A cross member ties the two side plates of a robot's chassis together beside the battery. Heights are from the floor's upper face, widths from the centreline.

- Side plates: inner faces at ±157 mm; each may stand up to 1 mm off after welding.
- On the side away from the battery, a cleat on each side plate reaches in to ±132 and gives a flat face, with M6 threads at ±141, 34 and 108 high.
- The battery's face lies 1 mm from this member; nothing may stand out on that side.
- On top, at 140 high: two strap posts with M5 studs at ±18 and, on one of the two members in each robot, a terminal block held by M4 screws at ±36.
- Load: a skidding wheel tilts its side plate; this member takes up to 60 N m of that.
- It drops in from above, after the side plates.
- 400 a year.

The side plates' position varies, so the plate must bridge them without forcing them. I make it 310 mm wide, 2 mm short of each side plate, and lap it on the cleats through 8.2 mm holes that let M6 screws shift 1 mm. Each hole is sunk 14 mm wide and 5 deep, which hides a washer and button head from the battery.

With wide holes, friction carries the load: 60 N m over screws 74 mm apart is about 810 N each. An M6 clamped to 6 kN holds 900 N at a friction of 0.15, with little to spare.

The plate is 10 mm 6061, because the M5 threads in its upper edge then keep 2.5 mm of metal on each side. Two laser-cut windows take out about half the plate and leave a 24 mm web in the middle and a 22 mm bar under the upper edge for the threads. The lap holes are sunk on the mill and the edge is tapped in a jig.

The part in CadQuery (millimetres):

```python
"""Bulkhead. Drops in between the side plates with play, and laps on their cleats; +y faces the battery.
z is measured from the ground: the floor's upper face lies at 104."""

import cadquery as cq

PITCH = {3: 0.5, 4: 0.7, 5: 0.8, 6: 1, 8: 1.25}
TUB_X = 168
TUB_Z = 100
WALL_T = 3
FLOOR_T = 4
FLOOR_Z, INNER_X = TUB_Z + FLOOR_T, TUB_X - WALL_T
FRAME_T = 8
FRAME_Z0 = FLOOR_Z + 0.5
FRAME_Z1 = 244
BULKHEAD_T = 10
FRAME_PLAY = 2
LAP_X, LAP_Z, LAP_HOLE, LAP_SINK = 141, (138, 212), 8.2, (14, 5)  # wide holes take up 1 mm a side of the tub's width
BULKHEAD_X = INNER_X - FRAME_T - FRAME_PLAY
BUS_SCREW_X = 36
STRAP_SCREW_X = 18


def tapped(body, plane, points, m, depth):
    """Blind tapped holes, drilled three pitches deeper."""
    return (
        body.copyWorkplane(plane)
        .pushPoints(points)
        .hole(m, depth)
        .copyWorkplane(plane)
        .pushPoints(points)
        .hole(m - PITCH[m], depth + 3 * PITCH[m])
    )


LAPS = [(z, s * LAP_X) for s in (-1, 1) for z in LAP_Z]

x = BULKHEAD_X
plate = (
    cq.Workplane("XZ")
    .center(0, (FRAME_Z0 + FRAME_Z1) / 2)
    .rect(2 * x, FRAME_Z1 - FRAME_Z0)
    .extrude(BULKHEAD_T / 2, both=True)
)

x0, x1 = 12, x - 28
z0, z1 = FRAME_Z0 + 20, FRAME_Z1 - 22
windows = (
    cq.Workplane("XZ")
    .pushPoints([(s * (x0 + x1) / 2, (z0 + z1) / 2) for s in (-1, 1)])
    .rect(x1 - x0, z1 - z0)
    .extrude(BULKHEAD_T, both=True)
    .edges("|Y")
    .fillet(15)
)

inner = cq.Workplane("ZX", origin=(0, BULKHEAD_T / 2, 0))
body = plate.cut(windows).copyWorkplane(inner).pushPoints(LAPS).cboreHole(LAP_HOLE, *LAP_SINK)

top = cq.Workplane("XY", origin=(0, 0, FRAME_Z1))
body = tapped(body, top, [(-STRAP_SCREW_X, 0), (STRAP_SCREW_X, 0)], 5, 12)
body = tapped(body, top, [(-BUS_SCREW_X, 0), (BUS_SCREW_X, 0)], 4, 10)

result = body
```
